This panel closes the back of a robot's base and carries all its connections. The base's end is 124 wide and 123 high with 4 mm corners. Positions are from the middle of its lower edge, seen from behind (right, up).

- Base screws M4: (0, 7), (±55.5, 7), (±55.5, 61.5), (±55.5, 116).
- Controller connector: opening 35 x 60 at (-28, 61), four M4 on 32 x 83.
- Circuit board inside at (27, 75), four M3 standoffs on 30 x 65. Its two AA cells are changed from outside, under a 46 x 74 lid with two M3, 65 apart vertically.
- D-sub socket: body 27.5 x 10.7 at (32, 31), M3 jack screws 33.3 apart.
- M12 air fittings: (3, 30), (15, 16.5).
- M4 posts inside: (-1.3, 44), (-1.3, 68).
- M4 earth studs: (-28, 17), (40, 16).

Plugs are pushed and pulled by hand, and the panel is part of the earth path. Dry rooms; 300 a year.

A flat plate full of openings suits laser cutting, and a change of connector then costs only a new cutting file and, where its screws move, new holes in the drill jig. I use DC01 steel, 3.04 mm thick: it takes press-in nuts, studs and standoffs, conducts to earth, and gives the M3 threads six turns. Zinc plating protects it without insulating it.

The outline is 123 x 122 mm with 3.5 mm corners, so it stays 0.5 mm inside the base's edges all round.

The laser cuts the outline, the windows and the clearance holes. The battery window is 38 x 53 mm, which passes AA cells, 50.5 mm long, and leaves 4 mm of lid on each side. Its upper and lower edges are 6 mm from the centres of the board's standoffs. M3 press-in standoffs need about that much, or the edge bulges and they grip less; a window 56 mm high would leave them only 4.5 mm. The D-sub opening is 0.7 mm larger than its body each way.

Holes that must hold something are drilled afterwards in a jig: 5.4 mm for the connector's four press-in nuts, 4.2 mm for the standoffs, 4 mm for the studs, and the M3 threads. Only the air fittings and the earth lugs then need loose nuts behind the panel.

CAD program (CadQuery, mm):

```python
"""Rear panel."""

import cadquery as cq

CLEARANCE = {3: 3.4, 4: 4.5, 5: 5.5, 8: 9}
THICK = 3.04
BASE_W = 124
BASE_H = 123
BASE_R = 4
END_SCREW_Y = 55.5
END_SCREW_EDGE = 7
PLATE_INSET = 0.5
END_SCREWS = [(0, END_SCREW_EDGE)] + [(j * END_SCREW_Y, z) for j in (-1, 1) for z in (END_SCREW_EDGE, BASE_H / 2, BASE_H - END_SCREW_EDGE)]
INLET_AT, INLET_CUT, INLET_PITCH = (-28, 61), (35, 60), (32, 83)  # heavy-duty connector, size 10 B
HATCH_AT = (27, 75)
HATCH_WINDOW = (38, 53)  # its upper and lower edges stay 6 mm from the standoffs' centres
HATCH_PITCH = 65
BOARD_PITCH = (30, HATCH_PITCH)
STANDOFF_D = 4.2
PANEL_AIR, PANEL_USER_AT, PANEL_EARTHS = [(3, 30), (15, 16.5)], (32, 31), [(-28, 17), (40, 16)]
USER_CUT = (28.2, 11.4)
USER_PITCH = 33.3
AIR_THREAD = 12
CLINCH_D = 5.4
STUD_D = 4
INLET_SCREWS = [(INLET_AT[0] + i * INLET_PITCH[0] / 2, INLET_AT[1] + j * INLET_PITCH[1] / 2) for i in (-1, 1) for j in (-1, 1)]
HATCH_SCREWS = [(0, j * HATCH_PITCH / 2) for j in (-1, 1)]
BOARD_SCREWS = [(i * BOARD_PITCH[0] / 2, j * BOARD_PITCH[1] / 2) for i in (-1, 1) for j in (-1, 1)]
USER_SCREWS = [(i * USER_PITCH / 2, 0) for i in (-1, 1)]
JUNCTION_POSTS = [(-1.3, 44), (-1.3, 68)]


def shifted(points, x, y=0):
    return [(u + x, v + y) for u, v in points]


def rounded_plate(at, size, r):
    return (
        cq.Workplane("XY")
        .center(*at)
        .rect(*size)
        .extrude(THICK)
        .edges("|Z")
        .fillet(r)
    )


PANEL_THREADS = shifted(HATCH_SCREWS, *HATCH_AT) + shifted(USER_SCREWS, *PANEL_USER_AT)
PANEL_STANDOFFS = shifted(BOARD_SCREWS, *HATCH_AT)

panel = rounded_plate((0, BASE_H / 2), (BASE_W - 2 * PLATE_INSET, BASE_H - 2 * PLATE_INSET), BASE_R - PLATE_INSET)
for at, size in ((INLET_AT, INLET_CUT), (HATCH_AT, HATCH_WINDOW), (PANEL_USER_AT, USER_CUT)):
    panel = panel.cut(rounded_plate(at, size, 1.5))

result = (
    panel.faces(">Z").workplane(origin=(0, 0, THICK))
    .pushPoints(END_SCREWS + JUNCTION_POSTS).hole(CLEARANCE[4])
    .pushPoints(PANEL_AIR).hole(AIR_THREAD + 0.4)
    .pushPoints(PANEL_THREADS).hole(3)
    .pushPoints(INLET_SCREWS).hole(CLINCH_D)
    .pushPoints(PANEL_EARTHS).hole(STUD_D)
    .pushPoints(PANEL_STANDOFFS).hole(STANDOFF_D)
)
```
